The radiator guard at the tail of a mower swings up on two hinges. Each hinge needs a fixed arm on the steel hoop in front of it.

Measured from the hinge axis, aft and up:

- Hoop: box tube, 60 mm fore and aft, 3 mm wall, its outside corners rounded to 6 mm. Its top face is at 14 mm up, its rear face at 38 mm forward of the axis.
- Hinge: an M12 bolt clamps a bush, 16 mm outside and 9 mm long, against the side of the arm. The guard turns on the bush.
- The guard's cross tube swings from below the axis to behind it, and comes as close as 41 mm.
- Load: up to 600 N on each arm in any direction, from a 450 N gas spring and half of a 30 kg guard.
- Outdoors, with vibration.
- Yearly need: 500.

Strength leaves room here. Where the arm leaves the flat of the hoop's top it is about 13.5 mm high and 8 mm thick, and 600 N × 44 mm gives about 109 MPa when it acts up or down and 183 MPa when it acts sideways, against a yield of 355. A sideways load also twists the arm there, as the hinge axis lies 21 mm below the middle of that section: 61 MPa of shear, which makes 211 MPa combined. Weld length and the metal round the bolt set the shape.

So it is one laser-cut plate of 8 mm S355, powder-coated with the hoop. It lies along 56 mm of the hoop's top and touches the 48 mm that are flat between the rounded corners. It is 6 mm high at the front and rises toward the hinge. Behind the hoop it steps down 20 mm with a 2 mm gap, which lets it drop on easily and gives a second place to weld.

The hinge hole is 12.5 mm, with at least 9 mm of metal round it. The plate's flat side is the face that the bush is clamped to. The rounded nose ends well inside the 41 mm that the swinging tube leaves.

CAD program (FreeCAD, mm):

```python
"""Guard arm."""

import math
import FreeCAD as App
import Part
from FreeCAD import Vector

HOOP_WIDTH = 60
REAR_HOOP_HEIGHT = 626
GUARD_PIVOT = (32, 612)
GUARD_ARM = 8
HINGE_BUSH = (12.5, 16, 9)


def line(points, y):
    """A closed line at y through corners (x, z), or (x, z, radius) where they are rounded."""
    spots, turns = [Vector(p[0], y, p[1]) for p in points], []
    for k, (corner, p) in enumerate(zip(spots, points)):
        if len(p) < 3 or not p[2]:
            turns.append([corner])
            continue
        back, on = (spots[k - 1] - corner).normalize(), (spots[(k + 1) % len(spots)] - corner).normalize()
        half = back.getAngle(on) / 2
        reach, sag = p[2] / math.tan(half), p[2] / math.sin(half) - p[2]
        turns.append([corner + back * reach, corner + (back + on).normalize() * sag, corner + on * reach])
    edges = []
    for k, turn in enumerate(turns):
        following = turns[(k + 1) % len(turns)][0]
        if len(turn) == 3:
            edges.append(Part.Arc(*turn).toShape())
        if (following - turn[-1]).Length > 1e-6:
            edges.append(Part.LineSegment(turn[-1], following).toShape())
    return Part.Wire(edges)


def make_guard_arm():
    """Hinge arm of the guard, on top of the rear hoop. x runs aft and z up; the hinge axis lies at GUARD_PIVOT, not at the origin."""
    back, front = -6, -6 - HOOP_WIDTH
    outline = line([(front + 4, REAR_HOOP_HEIGHT), (back + 2, REAR_HOOP_HEIGHT), (back + 2, 606), (GUARD_PIVOT[0] + 22, 590, 14), (GUARD_PIVOT[0] + 16, 632, 12),
                    (-10, 640, 40), (front + 4, 632, 4)], -GUARD_ARM / 2)
    arm = Part.Face(outline).extrude(Vector(0, GUARD_ARM, 0))
    bore = Part.makeCylinder(HINGE_BUSH[0] / 2, GUARD_ARM + 2,
                             Vector(GUARD_PIVOT[0], -GUARD_ARM / 2 - 1, GUARD_PIVOT[1]), Vector(0, 1, 0))
    return arm.cut(bore)


result = make_guard_arm()
Part.show(result)
```
